A robot's forearm is bolted to its roll gear through this adapter. Datum: the gear's output face, z toward the forearm.

- Gear: 70 mm outside, sixteen M3 on a 62 mm circle from 11.25°, 3 mm pin at 90°. Fixed screw heads outside it reach z = −7.
- A fixed guard with a 92 mm bore surrounds the joint up to z = 1.5.
- Forearm foot at z = 6.5: 90 mm across, 50 mm pilot bore, 3 mm pin at radius 41 mm, 0°. Its eight M3 screws lean outward by 12°, cross the joint face at radius 40.4 mm, and start at 22.5°.
- A 22 mm shaft spins through the middle to z = 5; seal 22 × 30 × 4 mm, fitted from the forearm's side.
- Cable tube flange, 46 mm across, at z = 9.5: three M3 on a 40 mm circle, from 60°.
- Peak torque 60 N m; bending about 30 N m.
- 200 a year.

Everything here is round except the screw holes, so the part is turned from 6061-T6 bar and then drilled. A jig sets the slanted holes. The metal is left bare.

The disc is 90 mm across, 1 mm clear of the guard all round. It reaches 4.5 mm down over the gear as a pilot and keeps 2.5 mm above the fixed heads. The web over the gear is 6.5 mm. The sixteen heads sink 3.5 mm into it, so the forearm sits flat and 3 mm of metal stays under each head. A 49.97 mm spigot, 3 mm high, centres the forearm and carries the cable tube's flange.

The eight leaning threads run right through. They pass about 1.5 mm outside the gear's pilot at their inner end. At 2.2 kN each and a friction of 0.15 they hold 8 × 2,200 × 0.15 × 0.040 = 106 N m, against 60. The seal sits in a 30 mm bore against a 1 mm shoulder.

CAD program (build123d, mm):

```python
"""Roll flange. The gear's output face, which is the brief's datum, lies at z = 28.5 here."""

import math
from types import SimpleNamespace as Sizes
from typing import NamedTuple
from build123d import *

FOREARM = 420
ROLL_AHEAD = 124  # seat of the J4 gear, from the elbow
LEAD_IN = 0.5
PLAY = 0.03
PITCH = {2: 0.4, 2.5: 0.45, 3: 0.5, 4: 0.7, 5: 0.8, 6: 1}
CLEAR = {2: 2.4, 2.5: 2.9, 3: 3.4, 4: 4.5, 5: 5.5, 6: 6.6}
SMALL = Sizes(  # size 20: J4
    od=90, ring_pcd=84, screw=3, hat=3, hat_bore=74, ring_top=18.5, race=76, hub_top=20, top=28.5, spline=70, out_pcd=62, cup=51, wave=7,
    cord=1, hat_oring=76.5, top_oring=54, dowel=(3, 10),
    journal=25, bearing=37, bearing_wide=7, collar=28.5, rotor_seat=27, nose=24, tail=24, bore=18, seal=(25, 35, 4), out_seal=(22, 30, 4),
    flange=4, spigot=1.5, boss=44, boss_top=10, wall=3, case=74, case_end=32, stator=60, stack=24, air_gap=36, stator_front=5,
    plate=7, plate_pcd=67, plate_screw=2.5, brake=56, brake_long=12, encoder_long=6, brake_pcd=48, brake_screw=2.5, register=(33, 1.5), hub=28,
    lead_r=26, lead_hole=4.5, brake_lead=(3.6, -26), signal_r=25, flat=0.8, earth=(65, 3), leg=6, leg_pcd=64,
    sleeve=(16.5, 14), sleeve_flange=46, sleeve_pcd=40, web_top=38, link_bore=76)
OUT_SCREWS = 16
DOWEL_AT = 90
SEAL_STEP = Sizes(wide=2, thick=1)  # the shoulder that an output seal is pressed against
BLIND = 4.8  # thread of an M3 in a web that has grease behind it
ROOT_SEAT = Sizes(r=41.5, lean=12, inner=38.3, cutter=40)  # the root flange's screws lean out, so that a straight driver passes the fork
FORK = Sizes(wall=5, near=41, far=-37, near_end=125, far_end=155, gap=30, boss=74, boss_gap=25.5, throat=50, gear_seat=34, near_wall=34, far_wall=-31, pivot_seat=-31,
             flange=90, flange_thick=6, seat=75, run_out=(2.6, 70), flange_pcd=82, pilot=50, stop_r=30, dowel=(3, 12), window=(120, 60, 32), plate=(63, 57, 2), plate_screws=(26, 24), slide=1.5)
FORK_ROOT = FOREARM - ROLL_AHEAD - 35
HERE = [(0, 0)]


def polar(d, angles):
    return [(d / 2 * math.cos(math.radians(a)), d / 2 * math.sin(math.radians(a))) for a in angles]


def circle_of(d, count, phase=0):
    return polar(d, [phase + 360 * k / count for k in range(count)])


def output_screws(g):
    return circle_of(g.out_pcd, OUT_SCREWS, 180 / OUT_SCREWS)


def sleeve_screws(g):
    return circle_of(g.sleeve_pcd, 3, 60)


def seal_step(g):
    return g.out_seal[1] - 2 * SEAL_STEP.wide


def top_at(z, x=0, y=0):
    return Plane((x, y, z), (1, 0, 0), (0, 0, 1))


def stepped(start, *steps, edge=LEAD_IN, bore=False):
    """A turned contour [(d, z)] through steps (d, z at which it ends). Every outer corner is chamfered by edge."""
    points, way = [], -1 if bore else 1
    for k, (d, end) in enumerate(steps):
        begin = steps[k - 1][1] if k else start
        for z, near, side in ((begin, k - 1, 1), (end, k + 1, -1)):
            rise = way * (d - steps[near][0]) / 2 if 0 <= near < len(steps) else math.inf
            c = min(edge, rise / 2, (end - begin) / 3)
            points += [(d - 2 * way * c, z), (d, z + side * c)][::side] if c > 0 else [(d, z)]
    return points


def turned(outside, inside=(), mode=Mode.ADD):
    """Revolves the section between two contours about z."""
    inside = inside or [(0, outside[0][1]), (0, outside[-1][1])]
    revolve(Face(Wire.make_polygon([(d / 2, 0, z) for d, z in [*outside, *inside[::-1]]])), Axis.Z, mode=mode)


class Cut(NamedTuple):
    """A machined feature at points of a face. how: face, pocket, seat (a fit, with a lead-in), drill, ream, tap, back (a ring behind a flange,
    from size[0] to size[1] across), ramp (the way of a disc cutter behind a flange: size is its diameter and its run along x) or shape (size is a sketch).
    above: how far metal stands over the face before the cut."""
    how: str
    face: Plane
    points: list
    size: object
    depth: float = 0
    above: float = 0


def through(m, thick):
    """Thread depth of a hole that is tapped right through."""
    return thick + 2.5 * PITCH[m]


def drill_depth(cut):
    return cut.depth + {"tap": 3 * PITCH.get(cut.size, 0), "ream": 1.5, "drill": 0.5}[cut.how]


def drill_size(cut):
    return {"tap": cut.size - PITCH.get(cut.size, 0), "ream": round(cut.size - 0.2, 1), "drill": cut.size}[cut.how]


def cutter(cut):
    top, low = cut.above, -cut.depth
    if cut.how == "shape":
        return Solid.extrude(cut.size.face().moved(Pos(0, 0, low)), (0, 0, top - low))
    if cut.how == "ramp":
        return Solid.extrude(Face(Wire.make_circle(cut.size[0] / 2)), (cut.size[1], 0, low))
    if cut.how == "back":
        section = [(cut.size[0], low), (cut.size[1], low), (cut.size[1], low - cut.above), (cut.size[0], low - cut.above)]
    elif cut.how in ("face", "pocket"):
        section = [(0, top), (cut.size, top), (cut.size, low), (0, low)]
    elif cut.how == "seat":
        mouth = cut.size + 2 * LEAD_IN
        section = [(0, top), (mouth, top), *([(mouth, 0)] if top else []), (cut.size, -LEAD_IN), (cut.size, low), (0, low)]
    else:
        d, floor = drill_size(cut), -drill_depth(cut)
        section = [(0, top), (cut.size, top), *([(cut.size, low), (d, low)] if d != cut.size else []), (d, floor), (0, floor - d / 2 * math.tan(math.radians(20)))]
    return Solid.revolve(Face(Wire.make_polygon([(d / 2, 0, z) for d, z in section])), 360, Axis.Z)


def machine(cuts):
    """Takes the machined features off the part that is being built."""
    tools = [tool.moved(cut.face.location * Pos(*p)) for cut in cuts for tool in [cutter(cut)] for p in cut.points]
    if tools:
        add(tools, mode=Mode.SUBTRACT, clean=False)


ROOT_TURNS, ROOT_SLOPE = [Rot(0, 0, 22.5 + 45 * k) for k in range(8)], math.tan(math.radians(ROOT_SEAT.lean))
ROOT_SEATS = [turn * Pos(ROOT_SEAT.r, 0, FORK.flange_thick - (ROOT_SEAT.r - ROOT_SEAT.inner) * ROOT_SLOPE) * Rot(0, ROOT_SEAT.lean, 0) for turn in ROOT_TURNS]
ROOT_DOWEL = polar(FORK.flange_pcd, [0])
ROLL_FACE = FOREARM - ROLL_AHEAD - FORK_ROOT


def roll_flange_contours():
    g = SMALL
    return (stepped(g.top - 4.5, (FORK.flange, ROLL_FACE), (FORK.pilot - PLAY, g.web_top)),
            stepped(g.top - 4.5, (g.spline, g.top), (seal_step(g), g.top + SEAL_STEP.thick), (g.out_seal[1], g.web_top), bore=True))


def roll_flange_cuts():
    g, top = SMALL, top_at(ROLL_FACE)
    screws = output_screws(g)
    return [Cut("pocket", top, screws, 6.2, 3.5), Cut("drill", top.offset(-3.5), screws, CLEAR[3], ROLL_FACE - 3.5 - g.top),
            Cut("ream", top, polar(g.out_pcd, [DOWEL_AT]), g.dowel[0], ROLL_FACE - g.top + 0.5), Cut("ream", top, ROOT_DOWEL, FORK.dowel[0], 11.5),
            Cut("tap", top_at(g.web_top), sleeve_screws(g), 3, BLIND)]


def roll_flange_taps():
    return [Cut("tap", Plane(Pos(0, 0, ROLL_FACE) * seat).offset(1 - FORK.flange_thick), HERE, 3, through(3, 12)) for seat in ROOT_SEATS]


contours = roll_flange_contours()
cuts = roll_flange_cuts() + roll_flange_taps()

with BuildPart() as part:
    turned(*contours)
    machine(cuts)

result = part.part
```
